A shield for the panning motor of a robot's water cannon. It also holds the cable that climbs past it. Origin on the riser's vertical axis, at the motor's height; x forward, y left, z up.

- Riser: a weldable aluminium pipe, 104 mm across, free from z 46 to 83. The shield is carried by it and turns with it.
- Motor: 80 mm across, axis along y at x -154, from y -60 to 80.
- Gearbox: x -196 to -44, y 80 to 128, z ±44.
- Cable: 6.8 mm. Clips hold it at x 0, y 112 and x -150, y -30; each takes one M4 screw, 12 mm ahead of the cable.
- The bridge behind is 262 mm from the riser's axis; stay within 250 mm as it pans.
- Falling plaster, swinging hoses and hot spray. Nobody stands on it.
- Hands touch its edges. 100 a year.

Debris comes from above and hoses from behind, so the guard needs a roof and a back, not a box. A box would hold heat and hide the gearbox's screws. One 4 mm sheet of 5052 is laser-cut and folded once.

The roof's underside is at z 64, 24 mm above the motor, so a dent doesn't reach it. The back flap hangs 66 mm from the top, to the motor's mid-height, and passes behind the motor with 22 mm to spare. With only 2 mm there, a push of about 150 N on the flap's lower edge would close the gap. The furthest corner is 234 mm from the riser's axis, within the 250 mm.

At the back, roof and flap run on to y 80, where the motor ends; if they stopped at y 50, its last 30 mm would be bare to hoses. The flap's lower corners have a 10 mm radius for bare hands.

The roof has a 104 mm arc where it meets the riser. It is open toward the front, so the guard slides on from behind and is then welded. An arm of the same sheet reaches forward over the gearbox to carry the outer clip. Both clip holes are tapped M4, and the edges are tumbled for bare hands.

The part in OpenSCAD (millimetres):

```openscad
// Motor guard. Here z = 0 is the roof's underside, 64 above the motor's axis.

$fn = 96;
eps = 0.01;

WAY_D = 104;
GUARD_T = 4;
GUARD_REACH = 220;  // the flap clears the motor by 22
FLAP_Z = -62;
BEND_R = 6;  // inside the bend

GUARD_CLIPS = [[-150, -30], [0, 112]];

function unit(v) = v / norm(v);

// The points of an arc of radius r that rounds the corner p between a and b.
function arc(a, p, b, r) =
    let (u = unit(a - p), v = unit(b - p),
         angle = acos(u * v),
         centre = p + unit(u + v) * r / sin(angle / 2),
         start = p + u * r / tan(angle / 2) - centre,
         from = atan2(start.y, start.x),
         sweep = sign(cross(-u, v)) * (180 - angle),
         steps = ceil($fn * (180 - angle) / 360))
    [for (i = [0:steps]) centre + r * [cos(from + sweep * i / steps), sin(from + sweep * i / steps)]];

// A polygon through corners [x, y] or [x, y, corner radius].
module outline(corners) {
    n = len(corners);
    xy = [for (c = corners) [c[0], c[1]]];
    polygon([for (i = [0:n - 1])
        each len(corners[i]) == 3
            ? arc(xy[(i + n - 1) % n], xy[i], xy[(i + 1) % n], corners[i][2])
            : [xy[i]]]);
}

module plan() {
    outline([[-GUARD_REACH - 1, -62], [-20, -62, 6], [-20, 70, 6], [26, 70, 6], [26, 130, 10],
             [-110, 130, 20], [-170, 80, 10], [-GUARD_REACH - 1, 80]]);  // as far as the motor's end
}

module bent_section() {
    outline([[30, GUARD_T], [-GUARD_REACH, GUARD_T, BEND_R + GUARD_T], [-GUARD_REACH, FLAP_Z],
             [-GUARD_REACH + GUARD_T, FLAP_Z], [-GUARD_REACH + GUARD_T, 0, BEND_R], [30, 0]]);
}

// What rounding takes off a corner at the origin.
module corner_waste(r) {
    difference() {
        translate([-eps, -eps]) square(r + eps);
        translate([r, r]) circle(r);
    }
}

// Drills through the guard's top at each place.
module drilled(diameter, places) {
    for (p = places)
        translate([p.x, p.y, -eps]) cylinder(d = diameter, h = GUARD_T + 2 * eps);
}

difference() {
    intersection() {
        rotate([90, 0, 0]) linear_extrude(280, center = true) bent_section();
        linear_extrude(140, center = true) plan();
    }

    // the flap's lower corners, for bare hands
    translate([-GUARD_REACH - eps, 0, 0]) rotate([90, 0, 90]) linear_extrude(GUARD_T + 2 * eps) {
        translate([-62, FLAP_Z]) corner_waste(10);
        translate([80, FLAP_Z]) mirror([1, 0]) corner_waste(10);
    }

    drilled(WAY_D, [[0, 0]], $fn = 192);
    drilled(4, [for (p = GUARD_CLIPS) p + [12, 0]]);
}
```
